Design the outer cover strip of a slotted air cylinder. It keeps dust and chips out of the slit, and a rubber scraper wipes it at every stroke.

It is bonded to a soft backing, 8.8 mm wide and 0.5 mm thick, that snaps into a groove with 9 mm between its catches. The pair is lifted by a passing carriage: 9 mm high, over 45 mm to each side. The crest has a radius of about 88 mm, and the two run-outs bend the other way at about 29 mm.

The strip runs the full 1400 mm between the cylinder's end faces. At 12.5 mm from each end, two set screws press on it, 3.2 mm either side of the centre line, with flat points up to 1.5 mm across. Speed is up to 1 m/s, indoors at 5 to 60 °C. Yearly need: 6,000, in various lengths.

Bending sets the thickness. At 0.15 mm and a 29 mm radius, the surface stress is 193,000 × 0.15 / (2 × 29) = 500 MPa. Spring-hard 301 stainless yields at roughly twice that. At 0.3 mm the stress would reach 1000 MPa and the strip would take a set. The steel also stands up to chips and wiping, and doesn't rust.

The width is 8 mm. The set screws' points reach at most 3.95 mm from the centre, so they still land on the strip. The backing stands out 0.4 mm at each side and keeps the steel edges off the groove.

It is slit from coil and cut to 1402 mm, flat, as the arch takes up about 2 mm. The arch over the carriage is purely elastic, so no forming tool is needed, and other lengths come from the same coil.

CAD program (CadQuery, mm):

```python
"""Dust band, drawn as fitted. x runs from the middle of the cylinder's length, z up from its base; the carriage stands at x = 35."""

from math import asin, cos, sin
import cadquery as cq

STROKE = 1200
TABLE_X = 35
BAND_SEAT_Z = 29.8
STRIP_L = STROKE + 200  # from end face to end face, as fitted; the flat strip is about 2 mm longer
BAND_W = 8
BAND_T = 0.15
BACKING_T = 0.5
BAND_RISE, BAND_REACH, BAND_R = 9, 45, 87  # the way of the backing's underside over the carriage
BAND_Z = BAND_SEAT_Z + BACKING_T


def swerve(height, reach, radius):
    """A strip leaves its seat over two arcs a side: the angle of each, and the radius of the outer one."""
    both = (reach**2 + height**2) / (2 * height)
    return asin(reach / both), both - radius


angle, outer = swerve(BAND_RISE, BAND_REACH, BAND_R)


def arc_joint(z):
    """Where the outer and middle arcs meet, for a face seated at z: distance from the carriage's middle, and height."""
    centre_z = BAND_SEAT_Z + outer
    r = centre_z - z
    return BAND_REACH - r * sin(angle), centre_z - r * cos(angle)


top_z = BAND_Z + BAND_T
low_x, low_z = arc_joint(BAND_Z)
high_x, high_z = arc_joint(top_z)

result = (
    cq.Workplane("XZ")
    # underside
    .moveTo(-STRIP_L / 2, BAND_Z)
    .lineTo(TABLE_X - BAND_REACH, BAND_Z)
    .tangentArcPoint((TABLE_X - low_x, low_z), relative=False)
    .threePointArc((TABLE_X, BAND_Z + BAND_RISE), (TABLE_X + low_x, low_z))
    .tangentArcPoint((TABLE_X + BAND_REACH, BAND_Z), relative=False)
    .lineTo(STRIP_L / 2, BAND_Z)
    # top, on the way back
    .lineTo(STRIP_L / 2, top_z)
    .lineTo(TABLE_X + BAND_REACH, top_z)
    .tangentArcPoint((TABLE_X + high_x, high_z), relative=False)
    .threePointArc((TABLE_X, top_z + BAND_RISE), (TABLE_X - high_x, high_z))
    .tangentArcPoint((TABLE_X - BAND_REACH, top_z), relative=False)
    .lineTo(-STRIP_L / 2, top_z)
    .close()
    .extrude(BAND_W / 2, both=True)
)
```
